Our balance weighs with a coil that hangs from a lever into a ring-shaped magnet gap. The part wanted here carries the coil. Measure down from the beam's underside, on the coil's axis, in mm.

The coil is a finished, impregnated ring of enamelled wire: bore 33.66, outside 36.8, height 8, to sit from 3 to 11 down. Inside it stands a steel pole plate, 31 across, its top 5 down. Outside is a steel bore of 38. The pot's floor is 16 down. Everything on the lever moves 0.23 up and down in the gap.

The beam is 5 thick, with holes for two M3 x 8 screws 9 ahead of and behind the axis. A 3 mm pin on the axis lines the coil up with the pole plate while these are tightened.

The coil pushes or pulls with 0.75 N and gives off up to 0.12 W. The magnet must not attract this part. Annual quantity 3,000.

Only 3.5 mm lies between pole plate and pot, and the winding takes 1.57 of it. The former must therefore be thin, round and non-magnetic. Turned 6061 aluminium gives that, and it leads the coil's heat up to the beam.

The bore is 32 mm, which clears the pole plate by 0.5 mm, and the wall is 0.8 mm thick. A lip at the foot, 1 mm thick and 36.8 mm across, carries the coil. There is no upper lip, so the finished ring slides on from above and is glued.

The top is closed by a 3 mm web, which stays 2 mm above the pole plate. An M3 x 8 screw through the 5 mm beam reaches 3 mm into it, so the thread is used over its full depth. A 3 mm hole in the middle takes the centring pin.

The surface is anodised, so that a nick in the wire's enamel does not short the coil to the lever.

CAD program (OpenSCAD, mm):

```openscad
// Coil former. Its foot is at z = 0 and z runs up: the beam's underside is at z = 12.

$fn = 96;
eps = 0.01;

PIN_D = 3;
FORMER_BORE = 32;
FORMER_D = 33.6;
COIL_D = 36.8;
COIL_H = 8;
FORMER_WEB = 3;
FORMER_LIP = 1;
COIL_SCREW_Y = 9;
SCREW_D = 3;
CHAMFER = 0.3;

FORMER_H = FORMER_LIP + COIL_H + FORMER_WEB;

bore = FORMER_BORE / 2;
r = FORMER_D / 2;
lip = COIL_D / 2;
web = FORMER_H - FORMER_WEB;
pin = PIN_D / 2;

module former() {
    difference() {
        rotate_extrude()
            polygon([
                [bore, 0], [lip, 0], [lip, FORMER_LIP], [r, FORMER_LIP],
                [r, FORMER_H - CHAMFER], [r - CHAMFER, FORMER_H],
                [pin, FORMER_H], [pin, web], [bore, web]
            ]);

        // Screw holes through the web
        for (s = [-1, 1])
            translate([0, s * COIL_SCREW_Y, web - eps])
                cylinder(d = SCREW_D, h = FORMER_WEB + 2 * eps);
    }
}

former();
```
